This part is the bolting face of a welded cradle that tilts the hub of a gripper. Toward the hub it meets an 8 mm steel plate with six M10 screws on a 200 mm circle, the first 30° from the top, each reaching 10 mm past that plate, and two 8 mm dowels 78 mm either side of the middle and 45 mm below it. Its other face carries two 8 mm lugs, 74 mm either side of the middle, which touch it from 36 to 99 mm above centre, and two 8 mm levers, 22 mm apart, which touch it from 79 to 99 mm above and below centre. The middle must stay open to 144 mm for tubes and screw heads; the joint passes on up to 330 N m, and 12 are needed yearly.

The part becomes a ring, because the loads arrive at the rim and the tubes need the middle. I cut it by laser from 10 mm S235, which welds to lugs and levers. The thickness comes from the screws: they reach 10 mm past the hub's plate, one diameter of M10 thread, so no nuts are needed among the tubes.

The central hole is 158 mm, clear of the 144 mm asked for, and still leaves solid rim under the levers' feet. Round the screws the outline keeps 18 mm from each centre. At the top it widens to square shoulders, since the lugs stand 74 mm out and reach 99 mm up, where a plain ring would leave them partly in the air.

Welding pulls a ring out of true, so the M10 threads and the two dowel holes are cut afterwards. The dowels are a press fit here.

The part in FreeCAD (millimetres):

```python
"""Foot plate."""

import math
import FreeCAD as App
import Part
from FreeCAD import Vector

PRESS = 0.02  # an undersize reamer or boring head gives a press fit
DOWEL_D = 8
HUB_BOLT_R, HUB_DOWELS = 100, ((-78, -45), (78, -45))  # six M10 and two dowels to the cradle
FOOT_T = 10
FOOT_HOLE = 158
FOOT_EDGE = 18
FOOT_TOP_X = 80


def clock(radius, angle):
    """A point so many degrees clockwise from straight up."""
    return radius * math.sin(math.radians(angle)), radius * math.cos(math.radians(angle))


def belted(*circles):
    """The outline that runs anticlockwise round circles (x, y, radius): 0 is a sharp corner, a negative radius a hollow one."""
    runs = []
    for (x0, y0, r0), (x1, y1, r1) in zip(circles, circles[1:] + circles[:1]):
        turn = math.atan2(y1 - y0, x1 - x0) + math.asin((r0 - r1) / math.hypot(x1 - x0, y1 - y0))
        out = Vector(math.sin(turn), -math.cos(turn), 0)
        centre = Vector(x1, y1, 0)
        runs.append((Vector(x0, y0, 0) + out * r0, centre + out * r1, centre, r1))
    edges = []
    for (start, end, centre, radius), following in zip(runs, runs[1:] + runs[:1]):
        edges.append(Part.LineSegment(start, end).toShape())
        if radius:
            middle = (end - centre) + (following[0] - centre)
            middle.normalize()
            edges.append(Part.Arc(end, centre + middle * abs(radius), following[0]).toShape())
    return Part.Face(Part.Wire(edges))


HUB_BOLTS = [clock(HUB_BOLT_R, 30 + 60 * k) for k in range(6)]

top = HUB_BOLTS[0][1] + FOOT_EDGE - 12
outline = belted((FOOT_TOP_X, top, 12), (-FOOT_TOP_X, top, 12), *[(*HUB_BOLTS[k], FOOT_EDGE) for k in (4, 3, 2, 1)])
plate = outline.extrude(Vector(0, 0, FOOT_T))

holes = [Part.makeCylinder(FOOT_HOLE / 2, FOOT_T + 2, Vector(0, 0, -1))]
for x, y in HUB_BOLTS:
    holes.append(Part.makeCylinder(10 / 2, FOOT_T + 2, Vector(x, y, -1)))
for x, y in HUB_DOWELS:
    holes.append(Part.makeCylinder((DOWEL_D - PRESS) / 2, FOOT_T + 2, Vector(x, y, -1)))

result = plate.cut(holes)
Part.show(result)
```
